Small offcuts, some still glowing, drop through a laser cutter's table into a tray that slides out at the front. The datum is the middle of the tray's front edge, at its underside.

- Side guides stand 801 mm apart and carry the tray on inward ledges.
- Rear stops stand 690 mm behind the front edge.
- Lips on the guides reach over the sides, 32.5 mm above the underside, from 130 to 560 mm behind the front edge.
- Each guide has a tab level with its ledge, 365.5 to 380.5 mm from the centreline and ending 15 mm behind the front edge. Something under the tray must meet the tabs after 540 mm of travel, and pass them when the front is lifted.
- Pulled by hand, without tools.
- 200 a year.

Glowing scraps rule out plastic. I fold the tray from 1.2 mm galvanised DX51D, which needs no paint to be scratched by sliding and scraping. It weighs about 6 kg.

It is a plain pan, 800 x 690 x 32 mm, with four walls folded up. That leaves 0.5 mm at each side and 0.5 mm under the guides' lips. The corners are notched past the bends and left unwelded, which leaves a slit about 2.9 mm wide at each; dust and thinner offcuts, some still glowing, may escape there, but thicker ones will not. The model still has these slits: before the tray is made, the front and rear walls must be drawn on above the bends to the full 800 mm, and the side walls to 0.5 mm short of them. Then only a hole under 3 mm wide stays open at each bend, where dust and splinters may still escape.

For the stop, two 3.4 mm holes in the floor take M3 screws with their heads beneath, 373 mm from the centreline and 557.75 mm behind the front. Their 5.5 mm heads meet the tabs after exactly 540 mm. Lifting the front carries them over. The hand grips a 110 x 15 mm slot in the front wall, so nothing projects toward the door. Raw sheet would cut the fingers at the slot and at the walls' upper edges and ends, so these are broken by 0.25 mm on both faces before the sheet is folded.

The part in FreeCAD (millimetres):

```python
"""Scrap drawer, drawn upside down: the origin is the middle of its underside, z points down, and the front is at y = 345."""

import FreeCAD as App
import Part
from FreeCAD import Vector

SKIN = 1.2
EDGE_BREAK = 0.25  # on cut edges that lie open to the hand
DRAWER = (800, 690, 32)
DRAWER_OUT, LEDGE_TAB = 540, (15, 15)  # two screw heads under the drawer meet the runners' tabs; its front is lifted to pass them
DRAWER_CATCHES = [(s * 373, DRAWER[1] / 2 - LEDGE_TAB[1] - DRAWER_OUT - 2.75) for s in (-1, 1)]
CLEAR = {3: 3.4, 4: 4.5, 5: 5.5, 6: 6.6, 8: 9}


def folded(span, run, deep, t):
    """A sheet along y with two square bends of inner radius t."""
    x, y = span / 2, -run / 2
    corners = [(x, -deep), (x, 0), (-x, 0), (-x, -deep), (t - x, -deep), (t - x, -t), (x - t, -t), (x - t, -deep), (x, -deep)]
    profile = Part.Face(Part.makePolygon([Vector(u, y, v) for u, v in corners]))
    sheet = profile.extrude(Vector(0, run, 0))
    for z, r in ((0, 2 * t), (-t, t)):
        bends = [e for e in sheet.Edges if abs(e.Length - run) < 0.001 and abs(e.CenterOfMass.z - z) < 0.001]
        sheet = sheet.makeFillet(r, bends)
    return sheet


def pan(length, width, deep, t):
    """A sheet with its face on z = 0 and four flanges folded down; the corners are notched past the bends."""
    sides = folded(length, width - 5 * t, deep, t)
    ends = folded(width, length - 5 * t, deep, t)
    ends.rotate(Vector(0, 0, 0), Vector(0, 0, 1), 90)
    return sides.fuse(ends).removeSplitter()


def slot(length, width, y, z, depth):
    """A slot along x, centred on x = 0; it runs from y toward the drawer's rear."""
    r = width / 2
    x = length / 2 - r
    edges = [
        Part.LineSegment(Vector(-x, y, z - r), Vector(x, y, z - r)).toShape(),
        Part.Arc(Vector(x, y, z - r), Vector(x + r, y, z), Vector(x, y, z + r)).toShape(),
        Part.LineSegment(Vector(x, y, z + r), Vector(-x, y, z + r)).toShape(),
        Part.Arc(Vector(-x, y, z + r), Vector(-x - r, y, z), Vector(-x, y, z - r)).toShape(),
    ]
    return Part.Face(Part.Wire(edges)).extrude(Vector(0, -depth, 0))


def deburred(sheet, t, edge):
    """A sheet with its cut edges broken on both faces. Round holes stay square."""
    across = [e for e in sheet.Edges if abs(e.Length - t) < 0.001]

    def is_across(line):
        return any(line.isSame(e) for e in across)

    cuts = [face for face in sheet.Faces if any(is_across(e) for e in face.Edges)]
    lines = [e for face in cuts for e in face.Edges if not is_across(e) and len(e.Vertexes) == 2]
    return sheet.makeChamfer(edge, lines)


drawer = pan(*DRAWER, SKIN)
drawer = drawer.cut(slot(110, 15, DRAWER[1] / 2 + 1, -16, SKIN + 2))  # finger hold
for x, y in DRAWER_CATCHES:
    drawer = drawer.cut(Part.makeCylinder(CLEAR[3] / 2, SKIN + 2, Vector(x, y, -SKIN - 1)))

result = deburred(drawer, SKIN, EDGE_BREAK)
Part.show(result)
```
